This is the tread drum for the right-hand wheels of a skid-steered rover, four a year. Its rolling radius is 100 mm.

Datum: the wheel's axis and the middle of the tread, with outboard positive. A six-spoked centre carries the drum. The spokes' backs lie at +47 mm, and their rounded tips reach a radius of 89.8 mm. Each spoke is held by a 4.2 mm thread-forming screw at radius 81 mm, reaching 13 mm behind that face. The screws are 60° apart.

Inside, a fixed motor housing 100 mm across must stay clear, also when the wheel is pulled off outboard. The leg stands 101 mm inboard of the datum, and a clamp passes 120 mm above the axis.

One wheel may carry 245 N and drive with 18 N m. It rolls on sand and stones, and slides sideways in every turn.

Four drums a year don't pay for a mould, so this is printed in PETG, standing on its inboard rim. That choice shapes most of it.

The drum is 140 mm wide, to spread the load on sand. Its wall is 5.5 mm, between a 180 mm bore and the tread's root. Nine ribs, about 4 mm high, zigzag across it in four mirrored runs, so their side thrusts cancel. Their flanks slope at 45° and print without support. A plain rim at each edge reaches the full 100 mm radius.

Six lugs, 16 mm wide, stand behind the spokes with 3.3 mm pilot holes, 15 mm deep. Their undersides run in 16 mm over 19.6 mm of height, again to need no support. They end at radius 74 mm, which leaves 24 mm to the motor housing as the wheel comes off.

Peak torque loads each screw with only 18 / 0.081 / 6 = 37 N. Grip on loose ground needs testing, as the ribs run at a shallow angle.

The part in CadQuery (millimetres):

```python
"""Drum right."""

import cadquery as cq

WHEEL_R, WHEEL_W = 100, 140
FORMER_PILOT = 3.3
WHEEL_FACE = 47
DRUM_BORE, RIM_BEAD, TREAD_ROOT_R = 180, 6, 95.5
RIBS, RIB_W, RIB_ROUND, RIB_SWEEP, RIB_PHASE = 9, 13, 5.5, 66, 32  # each rib zigzags across the drum in four runs of so many degrees
SPOKES = 6
SPOKE_SCREW_R = 81
SIDES = (-1, 1)


def turned(outline):
    """A solid of revolution about z through (radius, z) corners."""
    return cq.Workplane("XZ").polyline(outline).close().revolve(360, (0, 0), (0, 1))


def make_drum_right():
    """z = 0 is the middle of the tread."""
    band, bore_r, edge = (WHEEL_W - 2 * RIM_BEAD) / 4, DRUM_BORE / 2, WHEEL_W / 2
    over, foot, root = RIB_W / 2 + 2, RIB_W / 2 + 0.8, TREAD_ROOT_R
    run = cq.Wire.makeHelix(
        band * 360 / RIB_SWEEP, band + 2 * over, root, center=cq.Vector(0, 0, -over), lefthand=True
    )
    section = (
        cq.Sketch()
        .polygon([
            (root - 0.8, -over - foot),
            (root + RIB_W / 2, -over),
            (root - 0.8, foot - over),
            (root - 0.8, -over - foot),
        ])
        .vertices(">X")
        .fillet(RIB_ROUND)
        .reset()
    )
    rib = cq.Workplane("XZ").placeSketch(section).sweep(cq.Workplane(obj=run), isFrenet=True)

    first_band = cq.Workplane("XY", origin=(0, 0, band / 2)).cylinder(band + 4 * over + 4, root)
    for k in range(RIBS):
        angle = RIB_PHASE + over / band * RIB_SWEEP + k * 360 / RIBS
        first_band = first_band.union(rib.rotate((0, 0, 0), (0, 0, 1), angle))
    first_band = first_band.intersect(
        cq.Workplane("XY").box(2 * WHEEL_R, 2 * WHEEL_R, band, centered=(True, True, False))
    )

    part = first_band.mirror("XY", (0, 0, band), union=True).mirror("XY", union=True)
    for s in SIDES:
        part = part.union(turned([
            (0, s * edge),
            (WHEEL_R - 2.5, s * edge),
            (WHEEL_R, s * (edge - 2.5)),
            (WHEEL_R, s * (2 * band + 1)),
            (root - 1, s * (2 * band + root - WHEEL_R - 1)),
            (0, s * (2 * band + root - WHEEL_R - 1)),
        ]))
    part = part.cut(turned([
        (0, -edge),
        (bore_r + 1, -edge),
        (bore_r, 1 - edge),
        (bore_r, edge - 1),
        (bore_r + 1, edge),
        (0, edge),
    ]))

    # six lugs behind the spokes, sloped so that they print without support
    lug = (
        cq.Workplane("XZ")
        .polyline([
            (bore_r + 2, WHEEL_FACE),
            (SPOKE_SCREW_R - 7, WHEEL_FACE),
            (SPOKE_SCREW_R - 7, WHEEL_FACE - 12),
            (bore_r + 2, WHEEL_FACE - 34),
        ])
        .close()
        .extrude(8, both=True)
    )
    for k in range(SPOKES):
        part = part.union(lug.rotate((0, 0, 0), (0, 0, 1), 360 / SPOKES * (k + 0.5)))

    pilots = (
        cq.Workplane("XY", origin=(0, 0, WHEEL_FACE))
        .polarArray(SPOKE_SCREW_R, 180 / SPOKES, 360, SPOKES)
        .circle(FORMER_PILOT / 2)
        .extrude(-15)
    )
    return part.cut(pilots)


result = make_drum_right()
```
